Two bending tools, one left and one right of a die's centre line, must stand 49 mm above the punch plate. Design what goes under them: two a year.

Datum is the die's exit end and centre line; the right side mirrors the left. The tool's foot has corners x/y 498.5/73.5, 570/73.5, 561/123, 498.5/123, with radii of 2 mm, but 8 mm at 561/123. A sprung plate slides up and down past it, with walls at x 498, y 73 and y 123.5 that meet in 2.5 mm radii.

The tool is fixed by M8 screws at 510/87, 518/113 and 537/113 that reach down to the punch plate. 6 mm dowels at 506/103 and 551/113 must carry its position down to that plate: they stand 10 mm up from the plate and reach 14 mm down from the tool. They are tight in the plate's 5.99 mm holes and a push fit in the tool's 6.015 mm holes. Two small springs inside the tool stand on whatever is under it, at 539/85 and 556/85.

It carries 7 kN straight down, in oil. Both tools must come out at the same height.

Seven kilonewtons on about 2,800 mm2, the face less its holes and chamfer, is 2.5 MPa, so nothing here calls for hard steel. C45 mills and reams well and holds a dowel.

The block takes the outline of the tool's foot, which supports it to the edges and keeps 0.5 mm from the sliding walls. Everything in it runs straight through: three 9 mm screw holes, two dowel holes, and the same 1 mm chamfer on both rims. Turned over, the left block is therefore the right one, and one drawing covers both.

The dowel holes are reamed to 5.99 mm and grip at both ends. Upper and lower dowels share a hole; they take 14 and 10 mm of the 49, so they never meet. One reamed hole also means the tool's position passes down without a second set-up. The lower dowels are tight in the plate too, so each block is clamped in its place on the plate and both are reamed in one pass; the tool's holes are then ground to the same spacing.

The pair is ground to 49 mm together for equal height.

CAD program (FreeCAD, mm):

```python
"""Offset riser."""

import FreeCAD as App
import Part
from FreeCAD import Vector


def rounded(corners, radius):
    """Corners as (x, y, radius); those that name a radius keep it."""
    return [(*corner, radius)[:3] for corner in corners]


TRAVEL = 14
RESERVE = 4  # left behind the strippers at the bottom of the stroke, for sharpening, thick strip or a slug
GAP = TRAVEL + RESERVE
SHOE_T = 45
EDGE = 1
FORM_X = (12, 570)
RISER_T, BACKING_T, PUNCH_PLATE_T = 31, 12, 28  # division of the stacks
STRIPPER_T, PAD_T = 31, 30
FORM_BACKING_Z = SHOE_T
FORM_PLATE_Z = FORM_BACKING_Z + BACKING_T
FORM_PUNCH_Z = FORM_PLATE_Z + PUNCH_PLATE_T
CARRIER_Z = FORM_PUNCH_Z + GAP
PAD_Z = CARRIER_Z + STRIPPER_T
CUT_BACKING_Z = SHOE_T + RISER_T
CUT_PLATE_Z = CUT_BACKING_Z + BACKING_T
STRIPPER_Z = CUT_PLATE_Z + PUNCH_PLATE_T + GAP
FACE_Z = PAD_Z + PAD_T
WORK_Z = FACE_Z - TRAVEL  # the strip's near face at the bottom of the stroke
REACH = {"offset": 3, "step": 5, "tab": 7, "flange": 12, "wiper": 7}
DOWEL_GRIP = 0.01
EJECTOR_PLUG, PLUG_SINK = 10, 1  # screw plugs, one diameter long, below the cutting stripper's back
PLUG_Z = STRIPPER_Z + PLUG_SINK
EJECTOR_Z = PLUG_Z + EJECTOR_PLUG
FORM_R = 2
OFFSET_X, OFFSET_Y, OFFSET_T = 498.5, (73.5, 123), FACE_Z - EJECTOR_Z
OFFSET_Z = WORK_Z + REACH["offset"] - OFFSET_T
OFFSET_INSERT = rounded([(OFFSET_X, OFFSET_Y[0]), (FORM_X[1], OFFSET_Y[0]), (561, OFFSET_Y[1], 8), (OFFSET_X, OFFSET_Y[1])], FORM_R)
OFFSET_SCREWS, OFFSET_DOWELS = [(510, 87), (518, 113), (537, 113)], [(506, 103), (551, 113)]
CLEARANCE = {4: 4.5, 6: 6.6, 8: 9, 10: 11, 16: 17.5}

# kind, diameter, places
OFFSET_RISER_HOLES = [("drill", CLEARANCE[8], OFFSET_SCREWS), ("ream", 6 - DOWEL_GRIP, OFFSET_DOWELS)]


def block(corners, thickness):
    """A polygon with a radius at each corner, extruded upwards."""
    points = [Vector(x, y, 0) for x, y, radius in corners]
    solid = Part.Face(Part.makePolygon(points + points[:1])).extrude(Vector(0, 0, thickness))
    for x, y, radius in corners:
        middle = Vector(x, y, thickness / 2)
        solid = solid.makeFillet(radius, [e for e in solid.Edges if (e.CenterOfMass - middle).Length < 0.01])
    return solid


thickness = OFFSET_Z - FORM_PUNCH_Z

piece = block(OFFSET_INSERT, thickness)
piece = piece.makeChamfer(EDGE, [e for e in piece.Edges if e.BoundBox.ZLength < 0.01])
holes = [Part.makeCylinder(d / 2, thickness, Vector(x, y, 0)) for _, d, at in OFFSET_RISER_HOLES for x, y in at]

result = piece.cut(holes)
Part.show(result)
```
